- Carries a cam's movement to a corner of a switchgear cabinet's door, and holds that corner against its seal.
- **Datum:** the cam's 5 mm crank pin, locked, and the rod's straight line from there to the corner. Unlocking moves the pin 28.3 mm back.
- **Cam:** front face 4 mm and back face 0.5 mm in front of that line, with a 1 mm washer behind it. The rod joins behind the washer.
- **Guide:** an 8.3 mm eye, centred 427.9 mm from the pin.
- **Cap:** a 7.9 mm socket, 8 mm deep, pressed on the rod's end. It adds 11 mm, and its point must stand 482.9 mm from the pin.
- **Fitting:** with the cam unlocked, the rod is laid behind it, 25 mm short of its unlocked place, then pushed through the guide.
- **Loads:** 65 N across the rod, 42 mm past the guide; 212 N along it if it jams. The seal's squeeze is only 2.1 mm.
- Indoors, some condensation; 40,000 a year.

The guide and cap call for a round 8 mm bar and the cam for a flat eye, so I cut S235 wire, flatten one end and pierce it. Zinc plating guards against damp.

- **Length:** 482.9 - 11 = 471.9 mm from the hole to the tip.
- **Stiffness:** the corner's load bends the rod by 65 x 42² x 470 / (3 x 210,000 x 201) = 0.4 mm. A 6 mm rod would give 1.3 mm, more than half the seal's squeeze.
- **Eye:** 3.2 mm thick and 15.7 mm wide, which keeps nearly the wire's own section. It is flush with the back of the rod, so it clears the washer by 0.3 mm while the round part stays level with the cam.
- **Long flat:** it runs 62 mm past the hole. During fitting it slides over the cam, where the round bar would strike.
- **Buckling:** even if the thin flat ran the whole 456 mm from pin to guide, it would hold π² x 210,000 x 39 / 456² = 390 N, against 212 N.

The part in FreeCAD (millimetres):

```python
"""Lock rod. Along z from the hole of its eye, which is flattened to one side."""

import math

import FreeCAD as App
import Part
from FreeCAD import Vector

HEIGHT = 1000
CRANK = 20
THROW = 90
PIVOT_HOLE = 5.2
ROD_D, EYE_L, EYE_END = 8, 70, 8  # the flat slides over the cam as the point enters its guide
CAP_L = 19
CAP_SOCKET = 8
POINT_Z = HEIGHT / 2 - 3
CRANK_Z = CRANK * math.sin(math.radians(THROW / 2))
EYE_T, EYE_W = 0.4 * ROD_D, 1.96 * ROD_D
ROD_REACH = POINT_Z - CAP_L + CAP_SOCKET - CRANK_Z

flat_end = EYE_L - EYE_END
shank_z = flat_end + 1.2 * ROD_D

x = (EYE_W - EYE_T) / 2
y0, y1 = ROD_D / 2 - EYE_T, ROD_D / 2
y_mid = (y0 + y1) / 2
a = Vector(-x, y0, flat_end)
b = Vector(x, y0, flat_end)
c = Vector(x, y1, flat_end)
d = Vector(-x, y1, flat_end)
flat = Part.Wire([
    Part.LineSegment(a, b).toShape(),
    Part.Arc(b, Vector(EYE_W / 2, y_mid, flat_end), c).toShape(),
    Part.LineSegment(c, d).toShape(),
    Part.Arc(d, Vector(-EYE_W / 2, y_mid, flat_end), a).toShape(),
])
shank = Part.Wire([Part.makeCircle(ROD_D / 2, Vector(0, 0, shank_z))])

rod = Part.makeLoft([flat, shank], True, False)
eye = Part.Face(flat).extrude(Vector(0, 0, -EYE_L))
bar = Part.makeCylinder(ROD_D / 2, ROD_REACH - shank_z, Vector(0, 0, shank_z))
rod = rod.fuse([eye, bar])
rod = rod.cut(Part.makeCylinder(PIVOT_HOLE / 2, 2 * ROD_D, Vector(0, -ROD_D, 0), Vector(0, 1, 0)))

result = rod
Part.show(result)
```
